A reel store's bolted frame needs a corner piece that squares two tubes with a post and carries one end of a reel rack; 30 are needed a year, for a dry workshop. Take the outer corner of the tubes as datum, with x along the front tube, y along the side tube and z up from their undersides. Both tubes are 28.6 mm square, with M5 threads in their undersides at (70.6, 14.3) and (14.3, 70.6). The post's two flanges lie against the outer planes x = 0 and y = 0, with M5 holes 39 mm from the corner, 13.7 and 25.7 mm below the tubes. The rack's flat back stands vertically, with M5 holes at (58.8, 147.5) and (47.4, 163.9), z = 14.3. Rack and reels weigh 225 N, which one corner must be able to carry alone.

Four directions of bolting meet here, and one folded sheet can face all of them. I laser-cut it from 1.9 mm S235, fold it three times and powder coat it, which needs no welding.

The flat lies under both tubes. Two flanges go 31 mm down, flush with the frame's outer planes, so the post clamps straight onto them. The third goes up along the rack's back and stands 30 mm high. It ends more than 1 mm short of each tube, so it can't hold the plate off its seats.

That upstand is also the beam under the rack. Taken as 187 mm long with 225 N in the middle, it sees 225 x 187 / 4 = 10,500 N·mm on 1.9 x 30² / 6 = 285 mm³, or 37 MPa. But the flat hangs under the tubes, and the load sits 85 mm beyond the side tube's screw. If that side's down flange bore it alone, it would see 225 x 85 = 19,100 N·mm on 1.9 x 31² / 6 = 304 mm³, or 63 MPa, still far below the 235 MPa at which S235 yields.

All holes are 5.8 mm for M5, because their positions add up the errors of several bends.

CAD program (build123d, mm):

```python
"""Front left gusset. The origin is at the tubes' outer corner, but z = 0 is the underside of the flat, 1.9 mm below the tubes."""

import math
from build123d import *

THIN = 1.52
SHEET = 1.9
PLATE = 3.04
BEND_R = {THIN: 1.6, SHEET: 2, PLATE: 4}
WIDE_M5 = 5.8  # ISO 273 coarse, for holes across bends
TUBE = 28.575
IN_X, IN_Y = 276, 256
MID_X, MID_Y = IN_X + TUBE / 2, IN_Y + TUBE / 2
OUT_X, OUT_Y = IN_X + TUBE, IN_Y + TUBE
END_X, END_Y = IN_X - 1, IN_Y - 1
POST_HOLE = 39
GUSSET_BOLTS = (-28, -40)
SEAT_X, SEAT_Y = 234, 214  # upright screws in the tubes, from the frame's middle
GUSSET_DROP, GUSSET_RISE = 31, 30
FRONT_GUSSET = (178, 90)
AXIS_Y = 35
FRONT_RACK = -35
RACK_R = 300
UPRIGHT_HOLE_PITCH = 20
Z = Vector(0, 0, 1)
sin, cos, tan = (lambda a, f=f: f(math.radians(a)) for f in (math.sin, math.cos, math.tan))


def setback(t):
    """From the outside of a square bend to where its radius begins."""
    return BEND_R[t] + t


def outline(*corners):
    """A sketch through corners (x, y) or (x, y, radius)."""
    points = [c[:2] for c in corners]
    if sum(a[0] * b[1] - b[0] * a[1] for a, b in zip(points, points[1:] + points[:1])) < 0:
        points.reverse()
    with BuildSketch() as sketch:
        Polygon(*points, align=None)
        for radius in sorted({c[2] for c in corners if len(c) > 2}):
            spots = [c[:2] for c in corners if c[2:] == (radius,)]
            fillet([v for v in sketch.vertices() if any(math.dist((v.X, v.Y), s) < 1e-4 for s in spots)], radius)
    return sketch.sketch


def discs(points, d):
    with BuildSketch() as sketch:
        with Locations(*points):
            Circle(d / 2)
    return sketch.sketch


def folded(points, t, radius=None):
    """Section of a bent sheet: one face runs through points, and the metal lies to its left."""
    near, radius = [Vector(p) for p in points], radius or BEND_R[t]
    lefts = [Z.cross(b - a).normalized() for a, b in zip(near, near[1:])]
    one, other = [points[0]], [tuple(near[0] + lefts[0] * t)[:2]]
    for p, a, b in zip(near[1:], lefts, lefts[1:]):
        q, left = p + (a + b) * (t / (1 + a.dot(b))), a.cross(b).Z > 0
        one.append((p.X, p.Y, radius + t * left))
        other.append((q.X, q.Y, radius + t * (not left)))
    return outline(*one, points[-1], tuple(near[-1] + lefts[-1] * t)[:2], *other[::-1])


def front(y):
    """Sketch plane (x, z) at y; it extrudes toward the front."""
    return Plane.XZ.offset(-y)


def side(x):
    """Sketch plane (y, z) at x; it extrudes to the right."""
    return Plane.YZ.offset(x)


def level(z):
    return Plane.XY.offset(z)


def holes(plane, points, d, depth):
    """Round holes, from the plane into the work."""
    extrude(plane * discs(points, d), -depth, mode=Mode.SUBTRACT)


def flange(a, b, height, t):
    """A square flange on the edge a to b of a sheet that lies on z = 0, left of that edge; a negative height folds it down."""
    along = Vector(b) - Vector(a)
    path = [(-1, 0), (setback(t), 0), (setback(t), height)] if height > 0 else [(-1, 0), (BEND_R[t], 0), (BEND_R[t], height + t)]
    extrude(Plane(Vector(a), x_dir=along.cross(Z), z_dir=-along) * folded(path, t), -along.length)


def rack_place(angle):
    """The middle of a rack's back, seen from the frame's middle; x points out of the back, toward the post."""
    return Pos(0, AXIS_Y) * Rot(0, 0, angle) * Pos(RACK_R, 0)


angle = FRONT_RACK
ends = FRONT_GUSSET
hand = -1

back, way = setback(SHEET), math.copysign(1, angle)
reach = RACK_R + back + AXIS_Y * sin(angle)
x_at = lambda y: (reach - y * sin(abs(angle))) / cos(angle)
y_at = lambda x: (reach - x * cos(angle)) / sin(abs(angle))
local = lambda x, y: (hand * (x - OUT_X), way * (y - OUT_Y))
edges = [(local(ends[0], OUT_Y - back), local(END_X, OUT_Y - back), -GUSSET_DROP),
         (local(OUT_X - back, END_Y), local(OUT_X - back, ends[1]), -GUSSET_DROP),
         (local(END_X, y_at(END_X)), local(x_at(END_Y), END_Y), GUSSET_RISE)]
with BuildPart() as plate:
    extrude(outline(*[p for edge in edges for p in edge[:2]]), SHEET)
    for a, b, height in edges:
        flange(*((a, b) if hand * way < 0 else (b, a)), height, SHEET)
    rise = TUBE / 2 + SHEET
    holes(level(SHEET), [local(SEAT_X, MID_Y), local(MID_X, SEAT_Y)], WIDE_M5, SHEET)
    holes(front(-SHEET), [(-hand * POST_HOLE, rise + z) for z in GUSSET_BOLTS], WIDE_M5, 2 * SHEET)
    holes(side(SHEET), [(-way * POST_HOLE, rise + z) for z in GUSSET_BOLTS], WIDE_M5, 2 * SHEET)
    for across in (0, UPRIGHT_HOLE_PITCH):
        spot = (rack_place(angle) * Pos(0, across)).position
        holes(Plane((*local(spot.X, abs(spot.Y)), rise), z_dir=(-hand * cos(angle), -sin(angle), 0)), [(0, 0)], WIDE_M5, SHEET)

result = plate.part
```
